Nine cables cross close to the tyre of a steered drive wheel and need a cover that keeps them off the turning tread. Positions are from the steering axis on the plate that the cover stands on, with x along the wheel axis and the wheel above, as it is built.

- The cables come up through a slot at x 22 to 72, y ±23, and lie up to 18.5 mm high within y ±22.5.
- They leave both ways through windows in the fork's cheeks, 52 mm wide and 24 mm high, centred on y = 0. The cheeks' inner faces are at x −60 and 65.
- The tyre is 110 mm wide, and its lowest point runs 28 mm above the plate.
- Two M5 screw ends stand up at (±44, 34).
- Dust and some water; no load but the cables.
- 200 a year.

Between the 18.5 mm cable stack and the tyre at 28 mm there is room for a thin cover only. A folded channel of 2 mm DC01 sheet, 22 mm high outside, leaves 20 mm inside and 6 mm to the tread. It is 50 mm wide, so it enters the 52 mm windows with 1 mm each side.

At 140 mm long it reaches 10 mm into one cheek and 5 mm into the other. Three bends make the whole section: two for the channel and one for a 20 mm foot along one side. The other wall simply stands on the plate.

The foot has two 5.5 mm holes for the M5 screws. It is cut back to 108 mm, because at full length it would run into the cheeks beside their windows.

CAD program (build123d, mm):

```python
"""Cable duct."""

from build123d import *

CLEARANCE = {3: 3.4, 5: 5.5, 6: 6.6, 8: 9, 10: 11}
SHEET, BEND_R = 2, 2
DUCT_W, DUCT_H, DUCT_L, DUCT_FOOT, DUCT_FOOT_L = 50, 22, 140, 20, 108
BRACKET_SCREW = (44, 34)


def four(x, y):
    return [(x, y), (-x, y), (-x, -y), (x, -y)]


def level(points, z):
    return Locations(*[(x, y, z) for x, y in points])


def folded(points, length):
    """Sheet bent along a middle line in the YZ plane."""
    with BuildPart() as sheet:
        with BuildSketch(Plane.YZ):
            with BuildLine():
                FilletPolyline(*points, radius=BEND_R + SHEET / 2)
            trace(line_width=SHEET)
        extrude(amount=length / 2, both=True)
    return sheet.part


wall, top = (DUCT_W - SHEET) / 2, DUCT_H - SHEET / 2
with BuildPart() as duct:
    add(folded([(-wall, 0), (-wall, top), (wall, top), (wall, SHEET / 2), (DUCT_W / 2 + DUCT_FOOT, SHEET / 2)], DUCT_L))
    with Locations(*[(side * (DUCT_FOOT_L + DUCT_L) / 2, 1, 0) for side in (-1, 1)]):  # the foot stops short of the cheeks
        Box(DUCT_L, DUCT_W, BEND_R + SHEET + 1, align=(Align.CENTER, Align.MIN, Align.MIN), mode=Mode.SUBTRACT)
    with level(four(*BRACKET_SCREW)[:2], SHEET):
        Hole(CLEARANCE[5] / 2, SHEET)

result = duct.part
```
